Positions are in mm behind the motor's mounting face; minus is ahead of it. The shaft turns at up to 5000 rpm with 3.8 N m peak, and bears 245 N across at -15 and 98 N along it.

- Output, -30 to 0: 14 h6, keyway 5 wide and 25 long, open at the tip, 11 to the far side; M5 end thread.
- Front bearing: bore 15, from 4.5 to 15.5.
- Pressed steel disc: bore 19, from 16 to 21, fitted from the front.
- Rotor core: bore 17, from 29 to 76, with a driving tab 2.9 wide reaching in to radius 7.2. It is bonded, as is the next.
- Brake hub: bore 14, from 86.5 to 95.3, on a 4 x 4 x 8 key centred at 91.
- Rear bearing: bore 12, from 121.5 to 129.5, then a 12 x 1 circlip.
- Encoder hub: bore 6, from 132.5 to 140.5.

30,000 a year.

Seven fits must run true to each other, so the shaft is turned from C45 and its seats are ground between centres.

A 21 mm collar between disc and core is the largest step. Diameters fall from it both ways, so each part slides on from its own end, and all but the encoder hub meet a shoulder. The disc's seat is 19.05 mm, for a press fit. Bearing seats are 0.01 mm over their bores, and the bonded seats 0.03 mm under, for the compound.

Reliefs 1.5 mm wide and 0.3 mm deep let the grinding wheel run up to the shoulders. The one under the front bearing is the weak section: 14.4 mm across, with about 5.9 N m of bending, or 20 MPa.

All three keyways face the same way and are milled in one set-up. The tail ends at 140.5 with a centre for grinding; the other centre is the countersink of the M5 thread. Both cones are 60 degrees, like the grinder's centres, and 3 and 6 mm across at the mouth. In 90 degree cones a grinding centre would stand on its tip at the tail and on the thread's edge at the front. The front cone bears from 6 mm down to the thread's 5. At the tail the centre's tip would reach 2.6 mm in, so a 1.25 mm pilot hole, 3 mm deep from the end face, clears it.

CAD program (build123d, mm):

```python
"""Shaft."""

import math
from build123d import *

LEAD_IN = 0.5
FRONT_BEARING = (15, 35, 11, 21.4)
REAR_BEARING = (12, 28, 8, 17.1)
WAVE_WASHER = (29, 34.6, 0.4, 1.6)  # bore, outside, sheet, working height
WAVE_WASHERS = 2  # nested; their 120 N keep the rear bearing on its floor against the rated thrust of 98 N
WASHER_AT = 2.5
FRONT_BEARING_AT = WASHER_AT + WAVE_WASHER[3] + (WAVE_WASHERS - 1) * WAVE_WASHER[2]
FRONT_BEARING_END = FRONT_BEARING_AT + FRONT_BEARING[2]
WALL_AT = 121.5  # the rear bearing's outer ring lies between the brake yoke's back and the housing's floor
CIRCLIP_AT = WALL_AT + REAR_BEARING[2]
CIRCLIP_GROOVE = (11.5, 1.1)  # DIN 471, 12 x 1
STACK_AT = 29
CORE_SEAT = 17
CORE_SLOT = (3, 7.1)  # width, floor
INERTIA_DISC = (19, 52.5, 5)  # bore, outside, length; ahead of the stator, so that the rotor goes in and comes out whole
INERTIA_AT = FRONT_BEARING_END + 0.5
INERTIA_END = INERTIA_AT + INERTIA_DISC[2]
DISC_PRESS = 0.05  # in an H7 bore; the fit alone carries the disc's share of the peak torque
SHAFT_END = 14
SHAFT_OUT = 30
KEYWAY = (5, 25, 4)  # width, length, floor above the axis
END_THREAD = 10
END_SINK = 6
COLLAR = 21
BOND = 0.03  # play for retaining compound
BEARING_PRESS = 0.01
HUB_SEAT = 14
STUB = 6
STUB_AT = 131.7
SHAFT_TAIL = 140.5
TAIL_CENTRE = 3
TAIL_PILOT = (1.25, 3)  # diameter, depth from the end face; clears the grinding centre's tip
CENTRE_ANGLE = 60  # of the cones at both ends, to fit the grinder's centres
RELIEF = (1.5, 0.3)  # for the grinding wheel
HUB_AT = 86.5
KEY = (4, 8, 2.5, 1.8)  # DIN 6885 A: width and height, length, depth in the shaft and in the hub
KEY_AT = 91
TAP_DRILL = {2.5: 2.05, 3: 2.5, 5: 4.2}
DRILL_PAST = {2.5: 1.4, 3: 1.5, 5: 2.5}
TOP = (Align.CENTER, Align.CENTER, Align.MAX)
OVER = (180, 0, 0)


def tan(angle):
    return math.tan(math.radians(angle))


def outline(points, plane=Plane.XY):
    """A sketch through corners (u, v) or (u, v, radius)."""
    with BuildSketch() as sketch:
        with BuildLine():
            Polyline(*[p[:2] for p in points], close=True)
        make_face()
        for u, v, *radius in points:
            if radius:
                fillet(sketch.vertices().sort_by_distance((u, v, 0))[0], radius[0])
    face = sketch.face()
    return plane * (face if face.normal_at().Z > 0 else -face)


def half_section(points):
    """A sketch to revolve, through corners (radius, z)."""
    return outline(points, Plane.XZ)


def tapped_hole(d, depth, past=None):
    """A blind thread below z = 0, with the rest of its drilled hole."""
    core, drilled = TAP_DRILL[d] / 2, depth + (past or DRILL_PAST[d])
    with BuildPart() as hole:
        revolve(half_section([(0, 0), (d / 2, 0), (d / 2, -depth), (core, -depth), (core, -drilled), (0, -drilled - core / tan(70))]))
    return hole.part


def ring(bore, outside, long, edge=0.0):
    with BuildPart() as part:
        with BuildSketch():
            Circle(outside / 2)
            Circle(bore / 2, mode=Mode.SUBTRACT)
        extrude(amount=long)
        if edge:
            chamfer(part.edges().filter_by(GeomType.CIRCLE), edge)
    return part.part


SHAFT_STEPS = [(SHAFT_END, -SHAFT_OUT, 0), (FRONT_BEARING[0] + BEARING_PRESS, 0, FRONT_BEARING_END), (INERTIA_DISC[0] + DISC_PRESS, FRONT_BEARING_END, INERTIA_END),
               (COLLAR, INERTIA_END, STACK_AT), (CORE_SEAT - BOND, STACK_AT, HUB_AT), (HUB_SEAT - BOND, HUB_AT, WALL_AT),
               (REAR_BEARING[0] + BEARING_PRESS, WALL_AT, STUB_AT), (STUB - 0.01, STUB_AT, SHAFT_TAIL)]
SHAFT_CHAMFERS = [(LEAD_IN, 0), ((SHAFT_STEPS[1][0] - SHAFT_END) / 2, 0), (0.3, 0), (0, 0), (0, LEAD_IN), (0, 0.2), (0, 0.3), (0, LEAD_IN)]  # at each step's front and rear
RELIEFS = [(d, end - RELIEF[0]) for d, _, end in SHAFT_STEPS[1:3]] + [(d, start) for d, start, _ in SHAFT_STEPS[4:]]
KEYWAYS = [(KEYWAY[0], KEYWAY[2], -SHAFT_OUT - KEYWAY[0], KEYWAY[1] - SHAFT_OUT - KEYWAY[0] / 2), (*CORE_SLOT, STACK_AT - 0.2, HUB_AT),
           (KEY[0], HUB_SEAT / 2 - KEY[2], KEY_AT - (KEY[1] - KEY[0]) / 2, KEY_AT + (KEY[1] - KEY[0]) / 2)]


def shaft_profile(stock=0.0):
    """(radius, z) from tip to tail, each step with its lead-in; stock lies on the ground seats."""
    points = []
    for k, (d, start, end) in enumerate(SHAFT_STEPS):
        r = d / 2 + stock * (d != COLLAR)
        front, rear = SHAFT_CHAMFERS[k]
        points += [(r - front, start), (r, start + front)] if front else [(r, start)]
        points += [(r, end - rear), (r - rear, end)] if rear else [(r, end)]
    return [p for p, before in zip(points, [None] + points) if not before or math.dist(p, before) > 1e-6]


with BuildPart() as shaft:
    revolve(half_section([(0, -SHAFT_OUT), *shaft_profile(), (0, SHAFT_TAIL)]))
    for d, start in RELIEFS:
        with Locations((0, 0, start)):
            add(ring(d - 2 * RELIEF[1], d + 0.2, RELIEF[0]), mode=Mode.SUBTRACT)
    with Locations((0, 0, CIRCLIP_AT)):
        add(ring(CIRCLIP_GROOVE[0], HUB_SEAT, CIRCLIP_GROOVE[1]), mode=Mode.SUBTRACT)
    for wide, floor, start, end in KEYWAYS:
        with BuildSketch(Plane.XZ.offset(-floor)):
            with Locations((0, (start + end) / 2)):
                SlotCenterToCenter(end - start, wide, rotation=90)
        extrude(amount=-COLLAR / 2, mode=Mode.SUBTRACT)
    with Locations(Location((0, 0, -SHAFT_OUT), OVER)):
        add(tapped_hole(5, END_THREAD), mode=Mode.SUBTRACT)
        Cone(0, END_SINK / 2, END_SINK / 2 / tan(CENTRE_ANGLE / 2), align=TOP, mode=Mode.SUBTRACT)
    with Locations((0, 0, SHAFT_TAIL)):
        Cone(0, TAIL_CENTRE / 2, TAIL_CENTRE / 2 / tan(CENTRE_ANGLE / 2), align=TOP, mode=Mode.SUBTRACT)
        Cylinder(TAIL_PILOT[0] / 2, TAIL_PILOT[1], align=TOP, mode=Mode.SUBTRACT)

result = shaft.part
```
